This part holds a crossed roller bearing's inner ring on the output shaft of an underwater robot's leg joint. The datum is the shaft's 50 mm end face. The inner ring around it reaches out to 63.8 mm and is shimmed 0.03 mm proud. The outer ring starts at 64.8 mm and must turn free.

A 20 mm pilot on the shaft passes through your part and centres the reducer's cup. The cup's 40 mm boss presses on your far face. Outside the boss, the cup's thin floor flexes only 0.8 mm above that face. Eight M6 screws on a 30 mm circle, and four 4 × 16 mm dowels midway between them on 34 mm, run through cup and part into the shaft. The dowels end 0.5 mm below the top of the 5 mm boss.

You have up to 6 mm between shaft and cup. The joint peaks at 176 N m, with 52 N m of tilt. It runs in oil. We need 24 a year.

The part has to press on the inner ring, miss the outer one and stay flat under the cup's floor. A plain disc does all three. At 59 mm across it overlaps the ring by 4.5 mm all round and stays almost 3 mm inside the outer ring.

I make it 4 mm thick. The 16 mm dowels then keep 7.5 mm in the shaft and 4.5 mm in the cup. A thicker disc would take that length from the shaft.

The bore is 20.7 mm, clear of the pilot, because the pilot must centre the cup and not this disc. The screw holes are 6.6 mm for the same reason. Only the four 4 mm dowel holes are close, and they are reamed with shaft and cup clamped together, so the three stay a set.

With no other tight fit, its outline can be laser cut from 5 mm 316 plate. Rolled faces are not true enough to clamp a ring that stands only 0.03 mm proud, or to seat the cup square, so both are then ground to 4 mm thickness, flat and parallel within 0.01 mm. After that the disc is tumbled to break the edges and passivated. The laser leaves out the dowel holes, since at 4 mm they would leave the reamer no metal: they are drilled 3.8 mm and reamed in the clamped set.

The part in CadQuery (millimetres):

```python
"""Clamp disc.

Z = 0 is the joint's output face. The datum, the shaft's 50 mm end face, lies at Z = 29, and +Z points to the cup.
"""

import math
import cadquery as cq

CLEAR = {3: 3.4, 4: 4.5, 5: 5.5, 6: 6.6, 8: 9, 10: 11, 12: 13.5}


def circle_of(diameter, count, start=0):
    angles = [math.radians(start + 360 * k / count) for k in range(count)]
    return [(diameter / 2 * math.cos(a), diameter / 2 * math.sin(a)) for a in angles]


SEAL_SHAFT = 60
ROLLER_W = 13
ROLLER_Z = 16
RING_Z = ROLLER_Z + ROLLER_W
DISC_T = 4
CUP_BORE = 20
CUP_SCREW = 6
CUP_DOWELS = circle_of(34, 4, 22.5)
CUP_DOWEL_D = 4
CUP_HOLES = circle_of(30, 8)


disc = (
    cq.Workplane("XY")
    .workplane(offset=RING_Z)
    .circle(SEAL_SHAFT / 2 - 0.5)
    .circle((CUP_BORE + 0.7) / 2)
    .pushPoints(CUP_HOLES)
    .circle(CLEAR[CUP_SCREW] / 2)
    .pushPoints(CUP_DOWELS)
    .circle(CUP_DOWEL_D / 2)
    .extrude(DISC_T)
)

result = disc
```
